Insulating V-0 carrier for a 250 V copper comb in an indoor distribution board, open only towards the actuator. In mm: x from the row's middle, y rearward from the pins' front faces, z from the comb's underside towards the pin tips.

Pins: x ±8, ±23.24, ±38.48, ±53.72, on 3 wide teeth. The 1.5 thick spine runs y 3.7 to 8.5, but 5.8 to 9.8 within 4.1 of each gap's middle, its rear sloping back by 5.7. Holes at y 5.8, each pulling away with 11 N: 1.8 round at x ±8; slots 1.8 x 2.4 at ±23.24, ±38.48, ±52.72. Actuator's face: z 4.

Pliers cut 1.6 either side of each gap's middle. A cap, 10.6 inside and centred on y 7.8, then slides 2.4 over the end. Its prongs, 0.8 x 1.8 and 5.4 apart, need a 0.8 thick catch 1.2 behind the cut. 120,000 a year.

The floor should have no opening, since the copper lies on it. That rules out snap hooks with windows under them. I use a stud through each hole instead, 1.6 mm in diameter, melted to a 3.2 mm domed head once the comb is in. At 11 N a stud sees about 5.5 MPa, far below yield.

The rest is a trough injection moulded in flame-retardant PA6, drawn along the pins without slides. Walls are 0.7 to 0.8 mm. Eight pockets, 6 mm wide, take the teeth, so the channel between them is 10.6 mm wide and fits the cap. Guides behind the spine lead it onto the studs.

V notches 0.3 mm deep mark both cuts in every gap and leave 0.5 mm of insulation. Three pairs of ribs in each gap put a catch behind either cut, on both pieces. Each has a ledge 1.8 mm below the rim for a prong and a higher part for its barb.

The part in CadQuery (millimetres):

```python
"""Tray.

y runs from the noses of the pockets, 0.9 in front of the pins' front faces,
and z from the tray's underside, 0.8 below the comb's: add these to the brief's y and z.
"""

import cadquery as cq
from math import radians, tan

PITCH, MIDDLE_PITCH, BLOCK_PINS = 2 * 7.62, 16, 4
PIN_X = sorted(side * (MIDDLE_PITCH / 2 + i * PITCH) for side in (-1, 1) for i in range(BLOCK_PINS))
GAP_X = [(left + right) / 2 for left, right in zip(PIN_X, PIN_X[1:])]
WIDTH, HEIGHT = 14, 4.8
POCKET_W, POCKET_OUT = 6, 3.4
LENGTH = 2 * PIN_X[-1] + POCKET_W
CHANNEL_W, CHANNEL_Y = WIDTH - POCKET_OUT, (WIDTH + POCKET_OUT) / 2
WALL, NOSE_WALL = 0.8, 0.7
FLOOR = 0.8
DRAFT = 1
DRAFT_SLOPE = tan(radians(DRAFT))
NOSE_CHAMFER, CORNER_CHAMFER, EDGE_CHAMFER = 1.6, 1.6, 0.5
RECESS_R, EDGE_R, RIM_R = 0.6, 0.3, 0.2
NOTCH_DEPTH, NOTCH_SPACING = 0.3, 3.2
GUIDE_W, GUIDE_Y, LEAD_IN = 3, 9.6, 0.2
MARK_L, MARK_W, MARK_DEPTH, MARK_Y = 3.8, 1.3, 0.15, 9.2  # blind, so that the floor is closed under the copper
STRIP = 1.5
SPINE_PLAY = 0.4
SPINE_FRONT = POCKET_OUT + WALL + SPINE_PLAY
STUD_D, STUD_Y, END_STUD_IN, STUD_PLAY = 1.6, 6.7, 1, 0.1
HEAD_D, HEAD_H = 3.2, 1
STUD_X = [PIN_X[0] + END_STUD_IN, *PIN_X[1:-1], PIN_X[-1] - END_STUD_IN]
HEAD_Z = FLOOR + STRIP
PRONG_SPACING = 5.4
PRONG_W, PRONG_H = 0.8, 1.8  # on edge, so that they spring sideways and reach down to the ribs
RIB_T, RIB_TOP = 0.8, 3.7
LEDGE_TOP = HEIGHT - PRONG_H
PRONG_IN, PRONG_OUT = (PRONG_SPACING - PRONG_W) / 2, (PRONG_SPACING + PRONG_W) / 2


def copies(part, points):
    """The part, repeated at the points."""
    return cq.Workplane("XY").newObject([part.val().moved(cq.Location(cq.Vector(*point))) for point in points])


def tray_form(wall=0, nose_wall=0, floor=0):
    """The tray's outer form; with wall sizes, the room inside it."""
    less = wall * (1 - tan(radians(45 / 2)))  # a chamfer is so much smaller behind an even wall
    end, rear, corner = LENGTH / 2 - wall, WIDTH - wall, CORNER_CHAMFER - less
    trough = (
        cq.Workplane("XY", origin=(0, 0, HEIGHT))
        .polyline([
            (-end, nose_wall),
            (end, nose_wall),
            (end, rear - corner),
            (end - corner, rear),
            (corner - end, rear),
            (-end, rear - corner),
        ])
        .close()
        .extrude(floor - HEIGHT, taper=DRAFT)
    )

    # Recesses between the pockets, widest at the bottom
    lean = HEIGHT * DRAFT_SLOPE
    recess_y = POCKET_OUT + wall + lean - WIDTH / 2
    for x, left, right in zip(GAP_X, PIN_X, PIN_X[1:]):
        recess = (
            cq.Workplane("XY")
            .center(x, recess_y)
            .rect(right - left - POCKET_W + 2 * (wall + lean), WIDTH)
            .extrude(HEIGHT, taper=DRAFT)
        )
        trough = trough.cut(recess)

    trough = trough.edges("<Z").edges("<Y").chamfer(NOSE_CHAMFER - less)
    return (
        trough.edges()
        .filter(lambda edge: abs(edge.tangentAt(0.5).z) > 0.9 and POCKET_OUT < edge.Center().y < WIDTH / 2)
        .fillet(RECESS_R + wall)
    )


def sharp_edges(part):
    """The edges at which two faces meet at an angle."""
    body = part.val()

    def is_sharp(edge):
        faces = edge.ancestors(body, "Face").Faces()
        middle = edge.positionAt(0.5)
        return faces[0].normalAt(middle).getAngle(faces[-1].normalAt(middle)) > radians(10)

    return part.edges().filter(is_sharp)


def moulded_tray():
    """The tray as it leaves the mould, with straight studs."""
    outside, room = tray_form(), tray_form(WALL, NOSE_WALL, FLOOR)

    # An open trough with broken edges
    tray = outside.edges("<Z").filter(lambda edge: edge.Center().y > SPINE_FRONT).chamfer(EDGE_CHAMFER)
    tray = tray.cut(room)
    tray = sharp_edges(tray).filter(lambda edge: edge.Center().z < HEIGHT - RIM_R).fillet(EDGE_R)
    tray = tray.newObject(tray.faces(">Z").val().outerWire().Edges()).fillet(RIM_R)

    # Cutting notches: a V down the front wall, across the floor and up the rear wall
    lean = HEIGHT * DRAFT_SLOPE
    path = cq.Workplane("YZ").polyline(
        [(POCKET_OUT, HEIGHT), (POCKET_OUT + lean, 0), (WIDTH - lean, 0), (WIDTH, HEIGHT)]
    )
    notch = (
        cq.Workplane("XY", origin=(0, POCKET_OUT, HEIGHT))
        .polygon(4, 2 * NOTCH_DEPTH)
        .sweep(path, transition="right")
    )
    tray = tray.cut(copies(notch, [(x + side * NOTCH_SPACING / 2, 0, 0) for x in GAP_X for side in (-1, 1)]))

    # Catch ribs on both walls, each with a ledge for a prong of the cap
    outer = (CHANNEL_W - WALL) / 2
    for inner, top in ((PRONG_IN, LEDGE_TOP), (PRONG_OUT, RIB_TOP)):
        ribs = (
            cq.Workplane("XY", origin=(0, 0, FLOOR))
            .pushPoints([
                (x + i * NOTCH_SPACING, CHANNEL_Y + side * (outer + inner) / 2)
                for x in GAP_X
                for i in (-1, 0, 1)
                for side in (-1, 1)
            ])
            .rect(RIB_T, outer - inner)
            .extrude(top - FLOOR, taper=DRAFT)
        )
        tray = tray.union(ribs)

    # Guides lead the spine down onto the studs; the floor has a shallow mark under each
    guide = (
        cq.Workplane("XY")
        .center(0, WALL / 2)
        .rect(GUIDE_W, WALL)
        .extrude(HEIGHT - FLOOR, taper=DRAFT / 2)
        .edges(">Z")
        .edges("<Y")
        .chamfer(LEAD_IN)
    )
    tray = tray.union(copies(guide, [(x, GUIDE_Y, FLOOR) for x in PIN_X]))
    marks = (
        cq.Workplane("XY")
        .pushPoints([(x, MARK_Y) for x in PIN_X])
        .rect(MARK_L, MARK_W)
        .extrude(MARK_DEPTH, taper=DRAFT)
    )
    tray = tray.cut(marks)

    # Studs, up to the rim, with a rounded root
    stud = (
        cq.Workplane("XZ")
        .polyline([
            (0, -FLOOR / 2),
            (STUD_D, -FLOOR / 2),
            (STUD_D, 0),
            (STUD_D / 2, 0),
            ((STUD_D - (HEIGHT - FLOOR) * DRAFT_SLOPE) / 2, HEIGHT - FLOOR),
            (0, HEIGHT - FLOOR),
        ])
        .close()
        .revolve(360, (0, 0, 0), (0, 1, 0))
    )
    stud = stud.edges("%CIRCLE").edges(cq.selectors.RadiusNthSelector(1)).fillet(STUD_PLAY)
    stud = stud.edges(">Z").chamfer(2 * LEAD_IN)
    return tray.union(copies(stud, [(x, STUD_Y, FLOOR) for x in STUD_X]))


moulded = moulded_tray()

# The studs' ends are melted down to domed heads, tight on the comb
dome_r = (HEAD_D**2 / 4 + HEAD_H**2) / (2 * HEAD_H)
head = (
    cq.Workplane("XY")
    .box(2 * HEAD_D, 2 * HEAD_D, 2 * HEAD_H, centered=(True, True, False))
    .intersect(cq.Workplane("XY").sphere(dome_r).translate((0, 0, HEAD_H - dome_r)))
)
stud_ends = (
    cq.Workplane("XY", origin=(0, 0, HEAD_Z))
    .pushPoints([(x, STUD_Y) for x in STUD_X])
    .circle(HEAD_D / 2)
    .extrude(HEIGHT)
)
tray = moulded.cut(stud_ends).union(copies(head, [(x, STUD_Y, HEAD_Z) for x in STUD_X]))

result = tray
```
